- Front of a small control box above the wearer's right hip, worked by feel and with gloves. 150 a year.
- Closes a box 96 mm long and 26 mm high, its corners rounded by 9 mm at one long edge and 3 mm at the other. Datum: the box's front end and the edge with the small corners.
- Screw posts for 2.9 mm tapping screws at 5 and 91 mm, 13 mm up.
- Carries a stop button (M12 neck, 18 mm head) and two rotary controls (M7 neck 7 mm long, 18 mm knobs, 2 mm nuts). Each rotary control has a tab 7.8 mm from its axis, 1.5 mm high, that keeps it from turning.
- The wearer's hand comes from the front, and must find the stop first.
- Hard slaps on the button; sweat and rain.

The hand comes from the front, so the stop button sits foremost, at 21 mm. The two rotary controls follow at 47 and 74 mm. That leaves 8 mm between the button's head and the first knob, and 9 mm between the knobs. All stand on the middle line, 13 mm up.

The panel is a flat plate of 2 mm with the box's outline. An M7 neck of 7 mm passes it and still takes its 2 mm nut. The holes are 12.2 and 7.3 mm, with a 3 mm hole 7.8 mm above each rotary control for its tab; the tab's 1.5 mm stays within the thickness. Two 3.2 mm holes meet the screw posts.

At 150 a year sintered PA12 needs no tool, and the openings can change with the controls. It is tough enough for slaps on the button, and smoothing and paint close the surface against sweat. Unsealed, the openings let rain into the box: the tab holes go right through and reach 9.3 mm from the axis, 0.3 mm past the knob's edge, and neither the necks nor the rim are tight by themselves. So they are sealed at assembly with neutral-curing silicone, which gives off no acid to attack the contacts. It goes round each neck before the nut is tightened, clear of the shafts, and between the panel and the box's rim. It also fills both 3 mm holes round their tabs through the full 2 mm, and is wiped flush before the knobs go on, so that they turn freely. To change a control, the sealant is cut and laid anew.

CAD program (CadQuery, mm):

```python
"""Control panel. The box's front end is at x = 56, the edge with the small corners at y = 0, and the panel's back at z = 0."""

import cadquery as cq

WALL = 2  # the panel's thickness
TAPPING_CLEAR = 3.2
BOX_X = (56, 152)
BOX_H = 26
PANEL_SCREW_XS, BUTTON_X, KNOB_XS = (61, 147), 77, (103, 130)
CONTROL_TAB = 7.8


def rounds(d, z0, z1, at=((0, 0),)):
    """Cylinders from z0 to z1 at each of the places."""
    return cq.Workplane("XY", origin=(0, 0, z0)).pushPoints(at).circle(d / 2).extrude(z1 - z0)


panel = (
    cq.Workplane("XY", origin=(BOX_X[0], 0, 0))
    .box(BOX_X[1] - BOX_X[0], BOX_H, WALL, centered=False)
    .edges("|Z").edges("<Y").fillet(3)
    .edges("|Z").edges(">Y").fillet(9)
)
for d, xs in ((TAPPING_CLEAR, PANEL_SCREW_XS), (12.2, [BUTTON_X]), (7.3, KNOB_XS)):
    panel = panel.cut(rounds(d, 0, WALL, [(x, BOX_H / 2) for x in xs]))
panel = panel.cut(rounds(3, 0, WALL, [(x, BOX_H / 2 + CONTROL_TAB) for x in KNOB_XS]))  # filled with silicone round the tabs at assembly

result = panel
```
